To the left of a quadcopter's tilting camera stands a guard that carries one side of it and meets the ground before the lens does, with 60 N pushing it rearward at mid-height. With y forward from the frame's centre and z up from the floor plate, M2 screws rise 3.5 mm out of the floor at y = 36 and 49.5 and come down 4 mm from a roof plate at z = 25, which is 2 mm thick and ends at y = 39.7, at y = 36, all 13 mm left of the centreline. The camera, 20 mm wide, pivots at y = 42, z = 15.5 on one M2 screw while a second, 6 mm below, swings 45 degrees forward; a silicone insert reaching 2.7 mm beyond that sector is pressed in with 0.3 mm of squeeze and keeps 1 mm between camera and guard, the screw heads end 14.3 mm from the centreline, and the 14 mm lens ends 13.2 mm ahead of the pivot, its axis 3 mm below it. Yearly need: 2,000.

Threads in the edges set the thickness: 4 mm leaves 1 mm of metal on each side of an M2 thread. I choose 7075-T6 plate for the knocks, which are still to be tested at that section, and milling gives the pocket and the edge holes without a mould.

The front reaches y = 59.6. Ahead of the roof plate the cheek rises above it, to z = 28.5. The lens then stays 2.9 mm inside the outline when level, but only 0.1 mm at 45 degrees, so that end needs a test.

A pocket from outside leaves a 1.2 mm web, which holds the insert in an opening 2.4 mm larger than the screws' sector. The camera screws' heads sink 0.7 mm below the outer face. Windows in the web and between the feet save weight.

The threads are 4.2 mm deep below and 4.7 mm above, each 0.7 mm more than its screw uses. The drill point of the front foot hole leaves 0.8 mm under the pocket.

CAD program (CadQuery, mm):

```python
"""Left cheek."""

import math
import cadquery as cq

PLATE_T = 2.5  # each of the two layers that lie on the bottom plate, behind the cheek
BAY_H = 20
GUARD_H = 5
Z_ARM = GUARD_H
Z_UPPER = Z_ARM + PLATE_T
Z_DECK = Z_UPPER + PLATE_T
Z_TOP = Z_DECK + BAY_H
BODY_H = Z_TOP - Z_ARM  # from the bottom plate to the top plate
CUT_PLAY = 0.1  # off each routed or milled edge that meets another
M2 = 2
M2_PITCH = 0.4
TAP_DRILL, TAP_RUN_ON = M2 - M2_PITCH, 2 * M2_PITCH
DRILL_POINT = 0.3 * TAP_DRILL
CHEEK_X, CHEEK_T = 11, 4
FRONT_SCREW = (CHEEK_X + CHEEK_T / 2, 36)
FOOT_SCREWS = [(FRONT_SCREW[0], 49.5), FRONT_SCREW]
EAR_Y = 39.7
CHEEK_BROW = [(54, 0, 0), (59.6, 4.2, 1.5), (59.6, 15, 3), (56, 27, 1.5), (40.7, 28.5, 0)]
CHEEK_STEP_Y, CHEEK_BACK_Y = EAR_Y + 2 * CUT_PLAY, 33.8
CHEEK_BACK = [(CHEEK_STEP_Y, 27.6, 0), (CHEEK_STEP_Y, BODY_H, 0), (CHEEK_BACK_Y, BODY_H, 0.5), (CHEEK_BACK_Y, 19, 1), (35.4, 16.4, 2),
              (35.4, 8, 2), (CHEEK_BACK_Y, 5.4, 1), (CHEEK_BACK_Y, 0, 0.5)]
CHEEK_POCKET = [(37, 6.3, 1.5), (58, 6.3, 1.5), (58, 14.8, 1.5), (54.8, 25.5, 1.5), (43.6, 26.6, 1.5), (38.4, 20.8, 1.5), (37, 16.5, 1.5)]
CHEEK_WINDOW = [(53.2, 7.1, 1.5), (57.2, 7.1, 1.5), (57.2, 14.7, 1.5), (54.2, 24.8, 1.5), (44.6, 25.7, 1.5), (42.6, 23.2, 1.5)]
FOOT_WINDOW = [(38.2, 1.2, 1.5), (47.3, 1.2, 1.5), (47.3, 5, 1.5), (38.2, 5, 1.5)]  # between the two foot screws
CHEEK_WEB, CHEEK_CHAMFER = 1.2, 0.7
CHEEK_NOTCH_AT, CHEEK_NOTCH_SIZE, CHEEK_NOTCH_DEPTH = (57.2, 20.2), (6.6, 6), 0.9  # across the outer edge of the front slope
FOOT_THREAD, CROWN_THREAD = 4.2, 4.7
RELIEF_D, RELIEF_AT = 2, (CHEEK_STEP_Y - 0.7, BODY_H + 0.7)  # clears the top plate's corner
CAMERA_HOLES = 6
TILT = 45
PIVOT = (42, 15.5)  # through the whole tilt the camera clears both plates, and its lens stays behind the cheeks' tips
INSERT_RIM = 2.4


def rounded(corners):
    """A sketch through the corners (x, y, radius)."""
    points = [(x, y) for x, y, _ in corners]
    sketch = cq.Sketch().polygon([*points, points[0]])
    for x, y, radius in corners:
        if radius:
            sketch = sketch.reset().vertices(cq.selectors.NearestToPointSelector((x, y, 0))).fillet(radius)
    return sketch.reset()


def tapped_hole(depth):
    """A blind M2 hole that rises from z = 0, with the run-on of its tap drill."""
    drilled = depth + TAP_RUN_ON
    return (
        cq.Workplane("XZ")
        .polyline([(0, 0), (M2 / 2, 0), (M2 / 2, depth), (TAP_DRILL / 2, depth), (TAP_DRILL / 2, drilled), (0, drilled + DRILL_POINT)])
        .close()
        .revolve(360, (0, 0), (0, 1))
    )


def tilt_point(tilt):
    """The lower camera screw at a given tilt."""
    angle = math.radians(tilt - 90)
    return PIVOT[0] + CAMERA_HOLES * math.cos(angle), PIVOT[1] + CAMERA_HOLES * math.sin(angle)


def tilt_sector(rim):
    """The room that the two camera screws sweep, with a rim round it."""
    return (
        cq.Workplane("YZ", origin=(CHEEK_X, 0, 0))
        .moveTo(*PIVOT)
        .lineTo(*tilt_point(0))
        .threePointArc(tilt_point(TILT / 2), tilt_point(TILT))
        .close()
        .offset2D(rim, "arc")
        .extrude(CHEEK_T)
    )


def cheek_notch():
    (foot_y, foot_z, _), (head_y, head_z, _) = CHEEK_BROW[2:4]
    return (
        cq.Workplane("YZ", origin=(CHEEK_X + CHEEK_T, *CHEEK_NOTCH_AT))
        .transformed(rotate=(0, 0, math.degrees(math.atan2(head_z - foot_z, head_y - foot_y))))
        .rect(*CHEEK_NOTCH_SIZE)
        .extrude(-CHEEK_NOTCH_DEPTH)
        .edges("|X")
        .fillet(1.5)
    )


def make_right_cheek():
    inner = cq.Workplane("YZ", origin=(CHEEK_X, 0, 0))
    outer = cq.Workplane("YZ", origin=(CHEEK_X + CHEEK_T, 0, 0))
    brow_end = CHEEK_BROW[-1][0]
    cheek = (
        inner.placeSketch(rounded(CHEEK_BROW + CHEEK_BACK))
        .extrude(CHEEK_T)
        .edges("<X or >X")
        .filter(lambda edge: edge.Center().y > brow_end and edge.Center().z > 0.1)
        .chamfer(CHEEK_CHAMFER)
        .cut(outer.placeSketch(rounded(CHEEK_POCKET)).extrude(CHEEK_WEB - CHEEK_T))
        .cut(cheek_notch())
        .cut(tilt_sector(INSERT_RIM))
        .cut(inner.placeSketch(rounded(CHEEK_WINDOW)).extrude(CHEEK_T))
        .cut(inner.placeSketch(rounded(FOOT_WINDOW)).extrude(CHEEK_T))
        .cut(inner.moveTo(*RELIEF_AT).circle(RELIEF_D / 2).extrude(CHEEK_T))
    )
    for x, y in FOOT_SCREWS:
        cheek = cheek.cut(tapped_hole(FOOT_THREAD).translate((x, y, 0)))
    crown_hole = tapped_hole(CROWN_THREAD).rotate((0, 0, 0), (1, 0, 0), 180)
    return cheek.cut(crown_hole.translate((*FRONT_SCREW, BODY_H)))


result = make_right_cheek().mirror("YZ")
```
